Hinge pin for the levelling member of a keyboard lift; each lift has two, which makes 100 a year.

Datum: the pin's middle.
- It sits tight in the member's two side walls, each 3 mm thick, with holes of 9.95 mm. Their outer faces are 39.5 mm apart.
- It turns in two lined bushes for a 10 mm shaft of tolerance f7. Each bears from 7.5 to 16.5 mm from the middle.
- The bushes sit in two cheeks with an 11 mm gap between them. Only in that gap is there room for something that keeps the pin from wandering.
- Worst load: 5.4 kN across the pin, shared by the two bushes, when a person leans on the tray.
- It moves slowly, by hand, and is never greased.

The bushes settle the diameter: 9.98 mm lies in 10 f7, and it is also 0.03 mm over the side walls' holes, so one plain diameter turns in the bushes and stays tight in the walls. The length of 39.5 mm ends flush with the walls, with 0.5 mm chamfers for pressing in.

Two grooves, 8 mm in diameter and 1.05 mm wide, take E-clips just inside the cheeks with 0.3 mm of play. They are also the weakest place. Each bush passes on 2.7 kN, 6.25 mm from the middle of its wall, which makes 16.9 N m all along the middle of the pin. On 8 mm that is 336 MPa. Mild steel would yield, so the pin is turned from quenched and tempered 42CrMo4.

The bushes see 5400 / (2 x 9 x 10) = 30 MPa. Blackening protects the surface and hardly changes its size.

The model, in build123d:

```python
"""Stay pin."""

import math
from build123d import *

LIFT_PIN = 10
CHEEK_GAP = 11
STAY_W = 39.5
E_CLIP = (8, 16, 1, 6.5)
E_CLIP_PLAY = 0.3
STAY_PIN = 9.98  # 10 f7, as its ISO 3547 bushes ask


def outline(points, plane=Plane.XY):
    """A closed sketch; a third number rounds that corner."""
    if sum(a[0] * b[1] - b[0] * a[1] for a, b in zip(points, points[1:] + points[:1])) < 0:
        points = points[::-1]
    with BuildSketch(plane) as sketch:
        Polygon(*[p[:2] for p in points], align=None)
        for x, y, r in (p for p in points if len(p) > 2):
            fillet(sketch.vertices().sort_by_distance((x, y, 0))[0], r)
    return sketch.sketch


def chamfered(profile):
    """A turned profile (radius, z); a third number chamfers that corner."""
    points = []
    for before, here, after in zip(profile[-1:] + profile, profile, profile[1:] + profile[:1]):
        if len(here) == 2:
            points.append(here)
            continue
        for other in (before, after):
            share = here[2] / math.dist(here[:2], other[:2])
            points.append((here[0] + (other[0] - here[0]) * share, here[1] + (other[1] - here[1]) * share))
    return points


def half_section(profile):
    return outline(chamfered(profile), Plane.XZ)


def ring(bore, od, low, high):
    return half_section([(bore / 2, low), (od / 2, low), (od / 2, high), (bore / 2, high)])


def stay_pin_profile():
    """Tight in the stay's two sides, it turns in the cheeks' bushes; z = 0 in its middle."""
    r, end = STAY_PIN / 2, STAY_W / 2
    return [(0, -end), (r, -end, 0.5), (r, end, 0.5), (0, end)]


def stay_pin_grooves():
    """Diameter and both walls, for a clip inside each cheek; DIN 6799."""
    outer = CHEEK_GAP / 2 - E_CLIP_PLAY
    inner = outer - E_CLIP[2] - 0.05
    return [(E_CLIP[0], inner, outer), (E_CLIP[0], -outer, -inner)]


with BuildPart() as part:
    revolve(half_section(stay_pin_profile()), Axis.Z)
    for d, low, high in stay_pin_grooves():
        revolve(ring(d, 2 * LIFT_PIN, low, high), Axis.Z, mode=Mode.SUBTRACT)

result = part.part
```
